The guard over a mixer's bowl slopes down forward from a level bow of 8 mm wire. Between the bow's front bar and the next hoop is an opening a hand could enter; this part divides it. Dimensions start at the middle of the front bar's centreline.

- The front bar is straight for 117 mm to each side, then bends back.
- The next hoop, 5 mm thick, has its foremost point 74 mm ahead and 23.5 mm below.
- No opening on the centre line may exceed 45 mm.
- A straight 5 mm rib slopes down forward at 23° on the centre line. Its axis passes 32 mm ahead and 11 mm below the datum, and the part must rest on it.
- Wet cleaning, dough, occasional knocks. 300 a year.

Undivided, the opening is about 71 mm. A single extra wire brings it under the limit, so I add a shallow arc of 5 mm stainless 304 that bulges forward from the bow.

Its axis lies 6.5 mm below the bar's, so the two wires touch and can be welded without filling a gap. The foremost point is 34 mm ahead, where the arc rests on the rib. That leaves about 28 mm clear to the bar and 38 mm to the next hoop.

The ends lie under the front bar 240 mm apart, 3 mm into its bends, so the arc covers the bar's whole straight length. The bar has moved back by only 0.4 mm there, so the wires still touch. This gives a radius of about 229 mm and 253 mm of wire: one even curve, with no tight bends. It is welded in the guard's fixture and polished with it.

The part in CadQuery (millimetres):

```python
"""Top hoop. The middle of the front bar's centreline, from which the brief measures, lies at (-52, 0, 764); forward is -X and up is +Z."""

import cadquery as cq

PIVOT_Z = 764
BOW_D = 8
WIRE_D = 5
BOW_X = -52
TOP_HOOP_X, TOP_HOOP_Y, TOP_HOOP_Z = -86, 120, PIVOT_Z - (BOW_D + WIRE_D) / 2


def top_hoop_path():
    return (
        cq.Workplane("XY", origin=(0, 0, TOP_HOOP_Z))
        .moveTo(BOW_X, TOP_HOOP_Y)
        .threePointArc((TOP_HOOP_X, 0), (BOW_X, -TOP_HOOP_Y))
    )


path = top_hoop_path()
d = WIRE_D

arc = path.val()
rod = (
    cq.Workplane(cq.Plane(origin=arc.startPoint(), normal=arc.tangentAt(0)))
    .circle(d / 2)
    .sweep(path)
)

result = rod
```
